- The lit end of a robot's last joint: it spreads the light of a ring of LEDs and carries a push key.
- Datum: top of the LED board, z = 0, outward positive. The board is 74 mm across and 1.6 mm thick.
- Three M2.5 × 8 screws at radius 28 (60°, 180°, 300°) hold it down through the board.
- A foam gasket, radius 38.7 to 42.8 and 4 mm thick, lies on a metal face at z = −3.1 and should be squeezed by a third.
- Plugs and leads on the board rise to z = 10.
- The key is a stick-on disc, 46 mm across and 1 mm thick, with a dome 16 mm across in its middle. Its tail leaves 14 mm off centre and ends in a 5.2 × 4.2 mm plug.
- Tapered silicone plugs for a 5.6 mm hole, 5.7 to 5.9 mm across and 4 mm long, are available to shut screw holes.
- Pressed and knocked by hands; IP54; 0 to 50 °C. 1,000 yearly.

It must pass light, take knocks and seal, so it is opal polycarbonate, injection moulded in one piece with the key's seat.

The rim stands at z = −0.4, which leaves the gasket 2.7 mm, the third asked for. Three hollow posts stand on the board and set that height, so screw torque can't crush the foam further. The screw heads seat 2 mm above the board, at the bottom of wells that open to 5.6 mm for the silicone plugs. The wells lie outside the key, so the lamp opens without peeling it off.

The outer walls are 2 to 2.5 mm thick and drafted. The outside is 86 mm across with an 8 mm radius at the edge, which also turns the light toward the side. The ceiling over the leads is at z = 12.3.

The key lies in a shallow well, 0.2 mm below the face around it. A 7.5 mm hole beside the dome passes the tail's plug, which is 6.7 mm across its corners.

The model, in CadQuery:

```python
"""Light ring. z runs outward from the joint's centre: the top of the LED board, the brief's z = 0, lies at 61.1 here."""

import math
import cadquery as cq

BOARD_T = 1.6
POST_ANGLES = (60, 180, 300)  # of the three screws and their hollow posts

SMALL_R = 43
COLLAR_TOP = 58
LAMP_BASE, LAMP_TOP, LAMP_EDGE, LAMP_WALL = COLLAR_TOP + 2.7, 77, 8, 2
BEZEL_D, BEZEL = 64, LAMP_TOP - 0.4  # sunken ring round the key
KEY_D, KEY_T = 46, 1
LAMP_LENS = BEZEL - KEY_T - 0.2
KEY_HOLE, KEY_TAIL = 7.5, (-14, 0)  # passes the plug of the key's tail, beside the dome
LAMP_SCREW_R = 28
LAMP_PAD = 1.5
LAMP_WELL = 5.6
LAMP_BOARD = COLLAR_TOP + LAMP_PAD
LAMP_SEAT = LAMP_BOARD + BOARD_T + LAMP_WALL


def polar(r, angle):
    return r * math.cos(math.radians(angle)), r * math.sin(math.radians(angle))


def slope(degrees):
    return math.tan(math.radians(degrees))


def turned(corners):
    """The solid of revolution about z with the half section through corners (r, z)."""
    return cq.Workplane("XZ").polyline(corners).close().revolve(360, (0, 0, 0), (0, 1, 0))


def lamp_cones(z, bottom_r, top_r, height):
    """A cone at each of the three screws, standing on z."""
    cone = cq.Solid.makeCone(bottom_r, top_r, height)
    return (
        cq.Workplane("XY", origin=(0, 0, z))
        .pushPoints([polar(LAMP_SCREW_R, angle) for angle in POST_ANGLES])
        .eachpoint(lambda loc: cone.moved(loc), True)
    )


def light_ring_skin():
    r, well = SMALL_R, LAMP_LENS
    lean = (LAMP_TOP - LAMP_BASE) * slope(2)
    return (
        turned([(0, LAMP_BASE), (r, LAMP_BASE), (r - lean, LAMP_TOP), (BEZEL_D / 2 + 0.2, LAMP_TOP), (BEZEL_D / 2, BEZEL), (KEY_D / 2 + 0.5, BEZEL),
                (KEY_D / 2 + 0.2, well), (0, well)])
        .edges("%CIRCLE").edges(">Z").edges(cq.selectors.RadiusNthSelector(-1))
        .fillet(LAMP_EDGE)
    )


def light_ring_room():
    """Inside the light ring: three hollow posts stand on the lamp board."""
    r, roof, foot = SMALL_R - LAMP_WALL - 0.5, BEZEL - LAMP_WALL, LAMP_BOARD + BOARD_T
    well = LAMP_LENS - LAMP_WALL
    return (
        turned([(0, LAMP_BASE), (r, LAMP_BASE), (r - 0.5, roof), (KEY_D / 2 + 2, roof), (KEY_D / 2 + 0.3, well), (0, well)])
        .edges("%CIRCLE").edges(">Z").edges(cq.selectors.RadiusNthSelector(-1))
        .fillet(LAMP_EDGE - LAMP_WALL)
        .cut(lamp_cones(foot, 3.9, 4.3, roof - foot))
    )


ring = light_ring_skin().cut(light_ring_room())

# Screw wells
ring = (
    ring
    .cut(lamp_cones(LAMP_SEAT, 2.5, LAMP_WELL / 2, BEZEL - LAMP_SEAT))
    .cut(lamp_cones(LAMP_SEAT - LAMP_WALL, 1.45, 1.55, LAMP_WALL))
)

key_hole = cq.Workplane("XY", origin=(*KEY_TAIL, LAMP_LENS)).circle(KEY_HOLE / 2).extrude(-LAMP_WALL)

result = ring.cut(key_hole)
```
